- Moving half of a robot elbow's end stop. It is fixed under the forearm's foot and meets a fixed lug at ±150.25°.
- Datum: elbow axis, heights above the bed, forearm toward −x.
- Forearm: face z 292, open beyond x −37; Ø10 pins at (−52, ±15), M6 screws from above at (−46, ±28).
- Fixed lug: radii 48.5 to 66, z 264 to 281, pointing to +x. Its flanks lie 8 mm behind radial planes at ±14.875°.
- Two acetal bumpers, Ø15 × 16 with Ø5.09 pegs 4 mm long, sit on this part at radius 58, z 273.
- Surroundings: a Ø136 opening; a fixed flange up to z 264.
- Blow: 25 kN through one bumper, after which only the bumper may need changing.
- 1,200 a year.

The blow lands 9 mm below the root of whatever lug I hang here, and I estimate 550 MPa in it. Plain C45 would yield at about 340. Tempered 42CrMo4 bears 650, so I mill the dog from bar bought in that state and black it.

It is a 10 mm plate with a lug below. The plate's underside is at z 282, so the fixed lug passes 1 mm beneath it. The lug fills radii 48.5 to 66 and ends at z 265, 1 mm above the flange. Its flanks copy the fixed lug's, so each bumper is squeezed squarely between parallel faces. A 1 mm radius eases the root.

Two pressed pins take the side force. It passes to one side of their middle, so one of them gets about 15.5 kN, or 197 MPa in shear. The force acts 19 mm below the forearm's face and tries to tip the dog. The M6 screws, 28 mm to each side, hold it down.

The model, in build123d:

```python
"""Stop dog."""

import collections
from build123d import *

J2_RANGE = 150
TIGHT = 0.03  # comes off the bore of every pressed pin


def both_sides(*points):
    return [(x, side * y) for x, y in points for side in ((-1, 1) if y else (1,))]


J2_BEARING_Z = 261
FRAME_SEAT = 282
J2_RIM, J2_FLANGE_TOP, J2_LUG_BORE = 132, J2_BEARING_Z + 3, 97
Stop = collections.namedtuple("Stop", "contact share inner outer low radius z bumper length")  # angle at which they meet, and the housing's share of the rest; the lugs' radii, the underside of the link's; the bumpers' radius, height and sizes
STOP_MARGIN = 0.25
J2_STOP = Stop(J2_RANGE + STOP_MARGIN, 0.5, J2_LUG_BORE / 2, J2_RIM / 2, J2_FLANGE_TOP + 1, 58, 273, 15, 16)
ON_HOUSING, ON_LINK = 0, 180  # which way the lugs point
LUG_ROOT, BUMPER_HOLE = 1, (5, 5)  # radius at the root of the steel lugs; the holes for the bumpers' pegs
DOG_BACK, DOG_HALF, DOG_SEAT, DOG_CORNER = -37.5, 35, 292, 4  # the elbow's moving lug is on a steel dog, let into the forearm's foot
DOG_DOWELS = both_sides((-52, 15))
DOG_DOWEL = (10, 22)
DOG_SCREWS = both_sides((-46, 28))


def at(points, z):
    return [(x, y, z) for x, y in points]


def sector(inner, outer, half, facing=0, back=0):
    """Part of a ring; its flanks lie back behind the radial planes at half degrees to each side of its direction."""
    with BuildSketch() as plan:
        Circle(outer)
        Circle(inner, mode=Mode.SUBTRACT)
        for side in (1, -1):
            with Locations(Rot(0, 0, facing + side * half) * Pos(0, side * (outer - back))):
                Rectangle(3 * outer, 2 * outer, mode=Mode.SUBTRACT)
    return plan.sketch


def lug_angle(stop, facing):
    """From the middle of a stop lug to the middle of a bumper that it touches."""
    return (180 - stop.contact) * (stop.share if facing == ON_HOUSING else 1 - stop.share)


def lug_plan(stop, facing, beyond=0):
    """Its flanks meet the bumpers squarely; beyond carries them on past its radii."""
    return sector(stop.inner - beyond, stop.outer + beyond, lug_angle(stop, facing), facing, stop.length / 2)


def bumper_places(stop, facing):
    return [Rot(0, 0, facing + side * lug_angle(stop, facing)) * Pos(stop.radius, -side * stop.length / 2, stop.z) * Rot(-side * 90, 0, 0) for side in (1, -1)]


def bumper_holes(stop, facing):
    size, deep = BUMPER_HOLE
    with BuildPart() as hole:
        revolve(half_section((0, 0), (0, -deep - 0.3 * size), (size / 2, -deep), (size / 2, 0)), axis=Axis.Z)
    return [place * hole.part for place in bumper_places(stop, facing)]


def dog_plan():
    with BuildSketch() as plan:
        Circle(J2_STOP.outer)
        with Locations((DOG_BACK, 0)):
            Rectangle(J2_STOP.outer, 2 * DOG_HALF, align=(Align.MAX, Align.CENTER), mode=Mode.INTERSECT)
        fillet(plan.vertices(), DOG_CORNER)
    return plan.sketch


def dog_lug_plan():
    with BuildSketch() as plan:
        add(lug_plan(J2_STOP, ON_LINK))
        fillet(plan.vertices().group_by(Axis.X)[-1], LUG_ROOT)
    return plan.sketch


def half_section(*corners):
    with BuildSketch(Plane.XZ) as section:
        Polygon(*corners, align=None)
    return section.sketch


with BuildPart() as dog:
    with BuildSketch(Plane.XY.offset(FRAME_SEAT)):
        add(dog_plan())
    extrude(amount=DOG_SEAT - FRAME_SEAT)
    with BuildSketch(Plane.XY.offset(FRAME_SEAT)):
        add(dog_lug_plan())
    extrude(amount=J2_STOP.low - FRAME_SEAT)
    underside = dog.faces().filter_by(Plane.XY).sort_by(Axis.Z)[1]
    fillet(underside.edges().filter_by_position(Axis.Y, -DOG_HALF / 2, DOG_HALF / 2).filter_by_position(Axis.X, -J2_STOP.outer, DOG_BACK - 1), LUG_ROOT)
    add(bumper_holes(J2_STOP, ON_LINK), mode=Mode.SUBTRACT)
    for points, size in ((DOG_DOWELS, DOG_DOWEL[0] - TIGHT), (DOG_SCREWS, 6)):
        with Locations(*at(points, DOG_SEAT)):
            Hole(size / 2, DOG_SEAT - FRAME_SEAT)

result = dog.part
```
